Tools bolt to the front of this part; an air piston and two guide rods move it from behind.

Datum: its back face, midway between the guide rods.

- Guide rods at 23 mm left and right. Each has a 9.95 mm end, 2.5 mm long, and an M5 thread 11 mm deep. They must stand parallel.
- Piston rod 1.3 mm above the line of the guides, 6 mm thick and flat-ended, with an M3 thread 6.5 mm deep.
- Tools: flat-backed, with four M5 screws on 54 x 20 mm and two 4 mm dowels at 11.5 mm left and right, all centred on the datum. They are changed at every product change.
- A fixed plate lies 16 mm below the datum.
- With the piston drawn back, the cylinder's housing stands 2 mm behind the back face.

The tool weighs up to 5 kg, and the end of stroke brings a knock of about 1 kN through the piston rod. Damp wiping. We build 2,000 a year.

Frequent tool changes wear threads and dowel holes, so I choose steel over aluminium: S235 bright flat bar, sawn, milled from both faces and zinc plated.

At 64 x 30 x 10 mm it surrounds the tool's screw pattern and runs 1 mm above the fixed plate. The knock pulls in the middle while the tool holds at ±27 mm. That makes 500 × 27 = 13.5 N·m, and about 34 MPa beside the centre hole.

The guide rods sit in 10 H7 recesses, 2 mm deep and placed within 0.02 mm. The rods' 9.95 mm ends keep 0.05 mm of play there, and the screws pull them onto the flat floors, which set them parallel. The piston rod has no recess: it bears on the flat back, and its 3.4 mm hole lets it find its own centre.

All three screw heads are sunk below the front, 5.2 mm deep for M5 and 3.5 mm for M3, so a flat tool seats fully. The tool threads run right through, so tool screws must reach no more than 10 mm in: longer ones stand out behind and can strike the housing.

CAD program (build123d, mm):

```python
"""Yoke. The origin is the datum on the back face; z runs to the front, and y runs down."""

import math
from build123d import *

UP = (Align.CENTER, Align.CENTER, Align.MIN)
CORE = {3: 2.5, 4: 3.3, 5: 4.2, 6: 5, 8: 6.8}  # tap drills
CLEAR = {3: 3.4, 4: 4.3, 5: 5.5, 6: 6.6}  # ISO 273 clearance holes, M4 of the fine series
DRILL_ANGLE = 140
SINK = 0.25  # countersinks stand this far beyond a thread
LEAD = 0.3  # lead-in of seats and dowel holes
AXIS_Z, GUIDE_Z, GUIDE_X = 17.3, 16, 23
GUIDE_D = 10
YOKE_W = 64
YOKE_H = 30
YOKE_T = 10
YOKE_EDGE = 0.3
YOKE_SEAT, YOKE_SINK_D, YOKE_SINK_H, YOKE_MID_SINK_D, YOKE_MID_SINK_H = 2, 10, 5.2, 6, 3.5
YOKE_TAPS, YOKE_DOWEL_X, YOKE_DOWEL_D = (54, 20), 11.5, 4  # tool face: four M5 threads, two H7 dowel holes
YOKE_MID = GUIDE_Z - AXIS_Z  # the piston rod's place across the yoke
YOKE_CORNERS = [(sx * YOKE_TAPS[0] / 2, sy * YOKE_TAPS[1] / 2) for sx, sy in ((-1, -1), (1, -1), (1, 1), (-1, 1))]


def turned(profile):
    """Revolves a half section, given as (diameter, z), about z."""
    with BuildPart() as body:
        with BuildSketch(Plane.XZ):
            Polygon(*[(d / 2, z) for d, z in profile], align=None)
        revolve(axis=Axis.Z)
    return body.part


def point_of(d):
    """Height of a drill's point."""
    return d / 2 / math.tan(math.radians(DRILL_ANGLE / 2))


def tapped(m, thread, drill=None):
    """A countersunk thread down from z = 0: blind with its tap drill's hole, or through."""
    mouth = [(0, 0), (m + 2 * SINK, 0), (m, -SINK), (m, -thread)]
    if drill is None:
        return turned(mouth + [(0, -thread)])
    return turned(mouth + [(CORE[m], -thread), (CORE[m], -drill), (0, -drill - point_of(CORE[m]))])


def recess(d, depth):
    """A flat-bottomed seat down from z = 0, with its lead-in."""
    return turned([(0, 0), (d + 2 * LEAD, 0), (d, -LEAD), (d, -depth), (0, -depth)])


def cut(tool, *places):
    """Takes the tool's shape out of the part being built, at each place."""
    with Locations(*places):
        add(tool, mode=Mode.SUBTRACT)


def facing(normal, *points):
    return [Plane(origin=p, z_dir=normal) for p in points]


seat, thread = recess(GUIDE_D, YOKE_SEAT), tapped(5, YOKE_T)
with BuildPart() as yoke:
    Box(YOKE_W, YOKE_H, YOKE_T, align=UP)
    chamfer(yoke.faces().sort_by(Axis.Z)[-1].edges(), YOKE_EDGE)
    with Locations((-GUIDE_X, 0, YOKE_T), (GUIDE_X, 0, YOKE_T)):
        CounterBoreHole(CLEAR[5] / 2, YOKE_SINK_D / 2, YOKE_SINK_H)
    cut(seat, *facing((0, 0, -1), (-GUIDE_X, 0, 0), (GUIDE_X, 0, 0)))
    with Locations((0, YOKE_MID, YOKE_T)):
        CounterBoreHole(CLEAR[3] / 2, YOKE_MID_SINK_D / 2, YOKE_MID_SINK_H)
    cut(thread, *[(x, y, YOKE_T) for x, y in YOKE_CORNERS])
    with Locations((-YOKE_DOWEL_X, 0, YOKE_T), (YOKE_DOWEL_X, 0, YOKE_T)):
        CounterSinkHole(YOKE_DOWEL_D / 2, YOKE_DOWEL_D / 2 + LEAD, counter_sink_angle=90)

result = yoke.part
```
